Each drive wheel of a floor robot hangs on a carrier that slides up and down on two vertical posts, 76 mm apart. Please design the post.

Datum is the upper face of the lower steel bracket. The upper bracket's lower face is 122 mm above it. Both are 3 mm thick and have a reamed 8 mm seat for the post; they can be reached from outside. The carrier's plain plastic bushes have a 12 mm bore. They run between 3 and 93 mm above the datum, with their centres 47 mm apart. A coil spring of 20.6 mm bore surrounds the upper part.

At worst a wheel carries 280 N, 49 mm to the side of the posts, and both posts share that moment. Floor water and disinfectant splash up here. The post must not turn while it is being fastened. We need 800 a year.

The post has to guide bushes, line up two brackets and resist rust without a coating that would wear. Stainless 303 turns well and suits that.

The shank is 11.9 mm, which gives the 12 mm bushes 0.1 mm of play, and 122 mm long between its shoulders. A 7.98 mm pilot at each end enters the reamed seat. It is 2.5 mm long, shorter than the 3 mm bracket, so a flanged M5 screw clamps the bracket and not the pilot. Both ends are tapped M5, 18 mm deep.

The moment is 280 x 49 / 2 = 6.9 N m per post. Even if one section took all of it, an 11.9 mm round would see 42 MPa.

Two flats, 10 mm across, hold a spanner. They lie in the top 10 mm, from 112 mm up, while the bushes stop at 93 mm. The spanner serves for the lower screw, which is tightened first, before the spring goes on and covers the flats. After that the clamped lower end holds the post: with 4 kN in each screw and a friction of 0.15, the upper thread turns it with 2.1 N m, and the lower shoulder alone resists with 0.15 x 4000 N x 4.7 mm = 2.8 N m.

Shank and pilots are ground together between centres after turning, so they share one axis. In a plain corner behind a pilot the wheel would leave a radius, and even one of 0.2 mm would hold the shoulder over 0.1 mm off its bracket. So each pilot has an undercut at its shoulder, 1 mm wide and 0.2 mm deep. Between that and the chamfer at its end, 1 mm of full diameter is left to locate the bracket, in the middle of the bracket's thickness. The tapped holes' mouths are countersunk at 60 degrees for the centres, 5.8 mm wide and 0.7 mm deep; at 90 degrees a centre would bear only on the start of the thread.

CAD program (build123d, mm):

```python
"""Guide post. A pilot at each end locates it in a stirrup; a spanner holds it by the flats, which lie above the bushes' travel."""

import math
from build123d import *

PLATE_T = 4
PITCH = {3: 0.5, 4: 0.7, 5: 0.8, 6: 1, 8: 1.25, 12: 1.75}
GUIDE_D = 12
GUIDE_PILOT, GUIDE_SCREW, GUIDE_TAP, GUIDE_FLATS, GUIDE_FLAT_L = 8, 5, 18, 10, 10
STIRRUP_H = 62
STIRRUP_T = 3
GUIDE_L = 2 * (STIRRUP_H - STIRRUP_T) + PLATE_T
PILOT_L = 2.5
DOWN = (Align.CENTER, Align.CENTER, Align.MAX)
FLIP = Rot(180, 0, 0)


def tan(angle):
    return math.tan(math.radians(angle))


def pair(pitch, at=(0, 0)):
    return [(at[0] + i * pitch / 2, at[1]) for i in (-1, 1)]


def turned(profile, rounds=()):
    """A solid of revolution about z from (radius, height) corners; rounds: (corner number, radius)."""
    with BuildPart() as part:
        with BuildSketch(Plane.XZ) as section:
            Polygon(*profile, align=None)
            for corner, radius in rounds:
                fillet(section.vertices().sort_by_distance((*profile[corner], 0))[0], radius)
        revolve(axis=Axis.Z)
    return part.part


def tapped(size, depth):
    """A blind tapped hole down from z = 0: mouth countersunk at 60 degrees for a centre, thread, three pitches of core hole and the drill's point."""
    core, drilled = (size - PITCH[size]) / 2, depth + 3 * PITCH[size]
    return turned([(0, 0), (size / 2 + 0.4, 0), (size / 2, -0.4 / tan(30)), (size / 2, -depth), (core, -depth), (core, -drilled), (0, -drilled - core / tan(59))])


def rod(diameter, length, edge=0.5):
    """Corners of a turned rod with both ends chamfered."""
    r = diameter / 2
    return [(0, 0), (r - edge, 0), (r, edge), (r, length - edge), (r - edge, length), (0, length)]


GUIDE_PLAY, PILOT_PLAY = 0.1, 0.02
UNDERCUT_W, UNDERCUT_DEPTH = 1, 0.2

pilot, top = (GUIDE_PILOT - PILOT_PLAY) / 2, GUIDE_L + PILOT_L
with BuildPart() as post:
    add(turned(rod(GUIDE_D - GUIDE_PLAY, GUIDE_L)))
    with Locations((0, 0, -PILOT_L)):
        add(turned(rod(2 * pilot, top + PILOT_L)))
    with Locations((0, 0, -UNDERCUT_W), (0, 0, GUIDE_L)):  # the grinding wheel runs out here, so that the shoulders seat
        add(turned([(pilot - UNDERCUT_DEPTH, 0), (GUIDE_D / 2, 0), (GUIDE_D / 2, UNDERCUT_W), (pilot - UNDERCUT_DEPTH, UNDERCUT_W)]), mode=Mode.SUBTRACT)
    with Locations(*[(x, 0, GUIDE_L) for x, _ in pair(GUIDE_FLATS + GUIDE_D)]):
        Box(GUIDE_D, GUIDE_D, GUIDE_FLAT_L, align=DOWN, mode=Mode.SUBTRACT)
    with Locations(Pos(0, 0, top), Pos(0, 0, -PILOT_L) * FLIP):
        add(tapped(GUIDE_SCREW, GUIDE_TAP), mode=Mode.SUBTRACT)

result = post.part
```
